The steel base of a cabinet has an upper and a lower frame of 15 mm square tube, with a short post of the same tube at each corner. Design the piece that joins a post's end to a frame's corner. Sizes count from the corner's two outer faces.

- The post is centred at 7.5 / 7.5 mm and fixed to this piece for good. Both its ends are closed by such pieces before it is coated in an oven.
- The frame offers two M6 threads, at 27 / 7.5 and 7.5 / 27 mm. Each has a 12 mm flange standing 1.5 mm off the tube, and a 12 mm washer goes under the bolt.
- Nothing may stand out past the outer faces, and the joint should look slim.
- With the cabinet loaded and its drawers open, a post carries about 330 N.
- A bent post must be replaceable with hand tools.
- Yearly need: 3,200.

A flat plate does the job: S235 sheet, 3.04 mm thick, laser cut, tumbled, welded to the post and powder coated with it.

The outline is an L with arms 15 mm wide and 37 mm long, so it lies over the frame's tubes and hardly shows. One arm runs along each tube, and the two bolts hold the post against leaning in both directions. Corners are rounded at 2 mm, like the tube's.

The plate rests only on the thread flanges, so each arm bends. At the clamp's edge, 13.5 mm from the post's centre, 165 N gives 165 × 13.5/(15 × 3.04²/6) ≈ 96 MPa, well under the 235 MPa yield.

The bolt holes are 7 mm, which lets both M6 bolts find their threads after welding. A 4 mm hole under the post lets hot air out of the closed tube.

The part in FreeCAD (millimetres):

```python
"""Corner plate."""

import FreeCAD as App
import Part
from FreeCAD import Vector

TUBE, TUBE_R = 15, 2
PLATE_T = 3.04
PLATE_LEG = 37
BOLT_AT = 27
BOLT_HOLE = 7
PLATE_OUTLINE = [(0, 0), (PLATE_LEG, 0), (PLATE_LEG, TUBE), (TUBE, TUBE), (TUBE, PLATE_LEG), (0, PLATE_LEG)]
BOLTS = [(BOLT_AT, TUBE / 2), (TUBE / 2, BOLT_AT)]
VENT_D = 4

outline = Part.makePolygon([Vector(x, y, 0) for x, y in PLATE_OUTLINE + PLATE_OUTLINE[:1]])
plate = Part.Face(outline).extrude(Vector(0, 0, PLATE_T))
upright_edges = [e for e in plate.Edges if e.BoundBox.ZLength > PLATE_T / 2]
plate = plate.makeFillet(TUBE_R, upright_edges)

holes = [Part.makeCylinder(BOLT_HOLE / 2, PLATE_T + 2, Vector(x, y, -1)) for x, y in BOLTS]
holes.append(Part.makeCylinder(VENT_D / 2, PLATE_T + 2, Vector(TUBE / 2, TUBE / 2, -1)))
plate = plate.cut(holes)

result = plate
Part.show(result)
```
